A sheet cover, 4 mm thick, hides the cable conduit on the side of a robot's arm. Four spacers hold it off the arm.
- Each stands on a machined boss, 21 mm across, with an M8 thread in its middle. The screw passes through cover and spacer.
- The conduit is 38 mm across. It lies between arm and cover and must slide as the arm moves, with about 2 mm free on each side.
- The cover must not rattle or sink when the screws are tightened.
- The arm swings fast, so weight counts a little.
- Damp air and soil dust.
- 200 a year, four to a robot.

The conduit sets the length: 38 mm plus 2 mm on each side makes 42 mm. Everything else follows from the screw. A 9 mm bore clears an M8, and a 20 mm outside almost fills the boss, which gives the cover the widest seat it can have without overhang. Inside its chamfer the ring face is 19.2 mm across, or π/4 × (19.2² − 9²) = 226 mm², so even 10 kN of screw force presses with only 44 N/mm².

Aluminium 6061 carries that easily and weighs about 28 g a piece. It is turned and parted off from bar, with 0.4 mm chamfers on the outer edges, and left bare, since 6061 stands damp air. Both ends are alike, so it can't be fitted the wrong way round.

The model, in CadQuery:

```python
"""Cover spacer."""

import cadquery as cq

CLEARANCE = {3: 3.4, 4: 4.5, 5: 5.5, 6: 6.6, 8: 9, 10: 11, 12: 13.5}
ARM_SIDE = -226
COVER_X = -268
SPACER_D = 20
KNEE_THREAD = 8

length = ARM_SIDE - COVER_X
edge = 0.4

# The outer corners are broken, the bore stays sharp.
sleeve = (
    cq.Workplane("XY")
    .circle(SPACER_D / 2)
    .extrude(length)
    .edges("%CIRCLE")
    .chamfer(edge)
    .faces(">Z")
    .workplane()
    .hole(CLEARANCE[KNEE_THREAD])
)

result = sleeve
```
